An aluminium clamping lever in a hand plane is jacked up from the blade by a thumb wheel, normally with 500 N and at worst with 1 N·m of torque. Above the blade's top face, the lever's underside lies 18.6 mm up when clamped and has an M6 hole 15.5 mm deep; to free the lever, the wheel must be able to screw at least 2 mm further in. Fingers reach it from both sides, over body walls that rise up to 3 mm above the blade there. Between blade and lever nothing else comes within 18 mm of its axis, the plane is 31.75 mm wide, and 3,000 wheels are needed a year.

It is one piece of turned brass: foot, rim and screw. Brass runs well in a light-alloy thread and doesn't rust under damp fingers.

- The foot is 7.5 mm across and 8.5 mm long, which lifts the rim more than 5 mm over the walls.
- The rim is 21.5 mm across, inside the plane's width. For 500 N the thread needs 0.6 N·m, or 56 N at the rim. It is 7.5 mm high with a diamond knurl.
- Foot and rim take 16 mm of the 18.6 mm, so the wheel can screw in 2.6 mm.
- The screw is 14 mm long. Clamped, 11.4 mm of it is in the lever; fully screwed in, it still ends 1.5 mm short of the hole's bottom.
- A thread relief 4.6 mm across lets the thread finish cleanly at the rim. At 1 N·m it carries 833 / 16.6 = 50 MPa of compression and, as the torque passes through it to the thread, 1000 / 19.1 = 52 MPa of shear. Together that is √(50² + 3 × 52²) = 103 MPa, below the 170 MPa or so at which half-hard free-cutting brass starts to yield.

CAD program (CadQuery, mm):

```python
"""Cap wheel."""

from math import pi, radians, tan
import cadquery as cq

KNURL_PITCH, KNURL_DEPTH, KNURL_HELIX, KNURL_FILL = 1.2, 0.2, 30, 0.9
WHEEL_D = 21.5
WHEEL_H = 7.5
FOOT_D = 7.5
FOOT_L = 8.5
ROD_D = 6
ROD_L = 14
RELIEF_D = 4.6
RELIEF_L = 2


def cap_wheel_blank():
    top = FOOT_L + WHEEL_H
    end = top + ROD_L
    return (
        cq.Workplane("XZ")
        .polyline([
            (0, 0),
            (FOOT_D / 2 - 0.6, 0),
            (FOOT_D / 2, 0.6),
            (FOOT_D / 2, FOOT_L),
            (WHEEL_D / 2 - 0.7, FOOT_L),
            (WHEEL_D / 2, FOOT_L + 0.7),
            (WHEEL_D / 2, top - 0.7),
            (WHEEL_D / 2 - 0.7, top),
            (RELIEF_D / 2, top),  # thread relief
            (RELIEF_D / 2, top + RELIEF_L),
            (ROD_D / 2, top + RELIEF_L),
            (ROD_D / 2, end - 0.7),
            (ROD_D / 2 - 0.7, end),
            (0, end),
        ])
        .close()
        .revolve(360, (0, 0, 0), (0, 1, 0))
    )


def pyramid(apex, base):
    """A solid with flat sides from the base polygon to the apex."""
    outlines = [base] + [[apex, base[i - 1], base[i]] for i in range(len(base))]
    faces = [cq.Face.makeFromWires(cq.Wire.makePolygon([cq.Vector(*p) for p in points], close=True)) for points in outlines]
    return cq.Solid.makeSolid(cq.Shell.makeShell(faces))


blank = cap_wheel_blank()
d = WHEEL_D
z0 = FOOT_L + 0.4
z1 = FOOT_L + WHEEL_H - 0.4

count, root, step = round(pi * d / KNURL_PITCH), d / 2 - KNURL_DEPTH, KNURL_PITCH / 2 / tan(radians(KNURL_HELIX))
rows, x, y, z = int((z1 - z0) / step) - 1, root - 0.02, KNURL_FILL * KNURL_PITCH / 2, KNURL_FILL * step
tooth = pyramid((d / 2, 0, 0), [(x, y, 0), (x, 0, z), (x, -y, 0), (x, 0, -z)])
teeth = [
    tooth.moved(cq.Location((0, 0, (z0 + z1 + (2 * row + 1 - rows) * step) / 2), (0, 0, 1), (k + row / 2) * 360 / count))
    for row in range(rows)
    for k in range(count)
]

result = (
    blank
    .intersect(cq.Workplane("XY").circle(root).extrude(50, both=True))
    .union(cq.Workplane("XY").newObject(teeth))
)
```
